- Holds the bearing on which a robot's camera head turns, and passes the head's weight from its tray to a fixed post.
- Datum: pan axis at the top of the tray's floor, z up.
- Tray: 1.9 mm sheet with a 39.5 mm hole on the axis. The post's 34 mm collar ends 1 mm below the sheet; above that the post is 22 mm thick up to the bearing.
- Bearing: double-row angular contact, 17 x 40 x 17.5 mm. Its outer ring belongs to this part.
- Pan motor: stands on four hexagonal M4 spacers, 7 mm across flats, at x and y = ±18. Their lower ends are at z = 25.
- Room: a junction box at x = 32, a cable at y = -34.
- Load: the 2.9 kg head at 3 g, 85 N and 8.3 N m.
- Under a hood, damp. 30 a year.

Bearing seat, lip and circlip groove must share one axis, so the part is turned from 6061 bar with all three cut in one chucking.

The outer ring presses into a 39.98 mm seat, between a lip below and a circlip above. The head hangs from the ring by the circlip; the lip holds it when the robot bounces. The lip's 35 mm bore passes the post freely.

The spacers set the outside. Their corners reach 29.5 mm from the axis, so 60 mm carries them fully and still clears the junction box by 2 mm. The four 4.5 mm holes leave about 2 mm of wall to the circlip groove and to the outside.

The same four screws come up through tray and housing into the spacers. Tilting over a diagonal loads one of them most, with about 8.3 / 0.051 = 163 N. The tray also hangs from the four, which adds 85 / 4 = 21 N and makes 184 N, still little for an M4 screw. A 39 mm spigot, 1.8 mm deep, centres the housing in the tray without standing out below it.

The model, in FreeCAD:

```python
"""Pan housing."""

import FreeCAD as App
import Part
from FreeCAD import Vector

T_LID = 1.9
CLEAR = {3: 3.4, 4: 4.5, 5: 5.5, 6: 6.6, 8: 9, 10: 11, 16: 16.5}
PAN_BEARING_W = 17.5
PAN_RACE_D = 39.98
RACE_GROOVE_D = 42.5
RACE_CLIP_T = 1.75
CLIP_PLAY = 0.1
PAN_HOUSING_D = 60
PAN_HOUSING_H = 25
PAN_SPIGOT_D = 39
PAN_LIP_D = 35
PAN_LIP_T = 2
PAN_BEARING_Z = T_LID + PAN_LIP_T
PAN_CLIP_Z = PAN_BEARING_Z + PAN_BEARING_W + CLIP_PLAY
HEAD_MOTOR_SCREWS = [(x, y) for x in (-18, 18) for y in (-18, 18)]


def oblong(x0, x1, y0, y1):
    """The corners of a rectangle."""
    return [(x0, y0), (x1, y0), (x1, y1), (x0, y1)]


def spin(corners):
    """An outline of (radius, z) revolved about Z."""
    points = [Vector(r, 0, z) for r, z in corners]
    face = Part.Face(Part.makePolygon(points + points[:1]))
    return face.revolve(Vector(0, 0, 0), Vector(0, 0, 1), 360)


def make_pan_housing():
    """It stands on the tray, with its spigot in the tray's hole, and holds the pan bearing between a lip and a circlip."""
    body, spigot, race, lip = PAN_HOUSING_D / 2, PAN_SPIGOT_D / 2, PAN_RACE_D / 2, PAN_LIP_D / 2
    low, top, clip = 0.1 - T_LID, PAN_HOUSING_H, PAN_CLIP_Z - T_LID
    housing = spin([(lip + 0.3, low), (spigot - 0.5, low), (spigot, low + 0.5), (spigot, 0), (body - 0.5, 0), (body, 0.5), (body, top - 0.5), (body - 0.5, top),
                    (race + 0.8, top), (race, top - 0.8), (race, PAN_LIP_T), (lip, PAN_LIP_T), (lip, low + 0.3)])
    groove = spin(oblong(race - 1, RACE_GROOVE_D / 2, clip, clip + RACE_CLIP_T + CLIP_PLAY))
    holes = [Part.makeCylinder(CLEAR[4] / 2, top + 10, Vector(x, y, -5)) for x, y in HEAD_MOTOR_SCREWS]
    return housing.cut([groove] + holes).removeSplitter()


result = make_pan_housing()
Part.show(result)
```
